- Last gear of a toy robot's foot drive. It turns the axle that carries both wheels.
- x runs along the axle from the gearbox's seam plane.
- Driving pinion: 10 teeth, module 0.5, shift +0.3, axis 9.0 away, from x 3.7 to 7.2. The larger gear beside it ends at x 3.7.
- Axle: steel, 2 mm, knurled at both ends for the wheels. A knurled collar, 2.6 across, runs from x 4.2 to 6.4. The gear is pushed on from the +x end before the wheels.
- Gearbox wall at x 7.65; the foot's sole plate lies 7.5 below the axle.
- Reduction 2.6:1. Torque 0.02 N m, and 0.04 at the motor's limit, both ways, at 115 rpm.
- It must not slip or creep along the axle.
- 200,000 a year.

The ratio gives 26 teeth. With a shift of −0.3 they match the pinion at 9.0 mm and measure 13.7 over the tips, which leaves 0.65 above the sole plate.

At 0.04 N m the teeth carry 40 / 6.5 ≈ 6 N. I make them 3 mm wide, nearly all that fits between the neighbouring gear and the wall. The gear starts at x 4.2, 0.5 clear of that neighbour, and its hub ends at 7.4, 0.25 from the wall.

The grip is on the collar. A seat of 2.52, 0.08 under the collar's size, is 2.2 deep, and its floor stops on the collar's end. That sets the gear's place without a gauge. Beyond the floor the bore is 2.25, so it passes over the wheel's knurl without being scraped.

Acetal runs quietly and needs little grease. Moulding gives teeth, hub and stepped bore in one shot.

The model, in FreeCAD:

```python
"""Output gear.

z runs along the axle: z = 0 is the brief's x 4.2, and +z is its +x. u and w below are this program's x and z.
"""

import math
import FreeCAD as App
import Part
from FreeCAD import Vector

POST_D = 4.4
KNURL_GRIP = 0.08
MODULE, SHIFT, BACKLASH = 0.5, 0.3, 0.1
OUTPUT_TEETH = 26
OUTPUT_WIDE = 3
OUTPUT_L = 3.2
RUNNING_D = 2.15
GEAR_SEAT_D, GEAR_SEAT_L, GEAR_LEAD = 2.6, 2.2, 0.3  # the axle's knurled collar, on which the output gear stops


def lead_in(d, size):
    """The chamfer at the mouth of a hole that runs from there along +w."""
    return Part.makeCone(d / 2 + size, d / 2 - 0.1, size + 0.1)


def gear_outline(teeth, shift):
    """Involute teeth of 20 degrees, the first on +u."""
    angle = math.radians(20)
    base, root, tip = (MODULE * r for r in (teeth / 2 * math.cos(angle), teeth / 2 - 1.25 + shift, teeth / 2 + min(1 + shift, 1.2)))
    involute = lambda a: math.tan(a) - a
    half = lambda r: (MODULE * (math.pi / 2 + 2 * shift * math.tan(angle)) - BACKLASH / 2) / (MODULE * teeth) + involute(angle) - involute(math.acos(min(base / r, 1)))
    start, pitch, edges = max(base, root), math.tau / teeth, []
    middle = (start + tip) / 2
    for k in range(teeth):
        at = lambda r, a: Vector(r * math.cos(k * pitch + a), r * math.sin(k * pitch + a), 0)
        if root < start:
            edges.append(Part.LineSegment(at(root, -half(root)), at(start, -half(start))).toShape())
        edges.append(Part.Arc(*(at(r, -half(r)) for r in (start, middle, tip))).toShape())
        edges.append(Part.LineSegment(at(tip, -half(tip)), at(tip, half(tip))).toShape())
        edges.append(Part.Arc(*(at(r, half(r)) for r in (tip, middle, start))).toShape())
        if root < start:
            edges.append(Part.LineSegment(at(start, half(start)), at(root, half(root))).toShape())
        edges.append(Part.LineSegment(at(root, half(root)), at(root, pitch - half(root))).toShape())
    return Part.Face(Part.Wire(edges))


gear = gear_outline(OUTPUT_TEETH, -SHIFT).extrude(Vector(0, 0, OUTPUT_WIDE))
gear = gear.fuse(Part.makeCylinder(POST_D / 2 + 0.4, OUTPUT_L)).removeSplitter()
gear = gear.cut(Part.makeCylinder(RUNNING_D / 2 + 0.05, OUTPUT_L + 2, Vector(0, 0, -1)))  # passes over a wheel's knurl
gear = gear.cut(Part.makeCylinder((GEAR_SEAT_D - KNURL_GRIP) / 2, GEAR_SEAT_L + 1, Vector(0, 0, -1)))
gear = gear.cut(lead_in(GEAR_SEAT_D - KNURL_GRIP, GEAR_LEAD))

result = gear
Part.show(result)
```
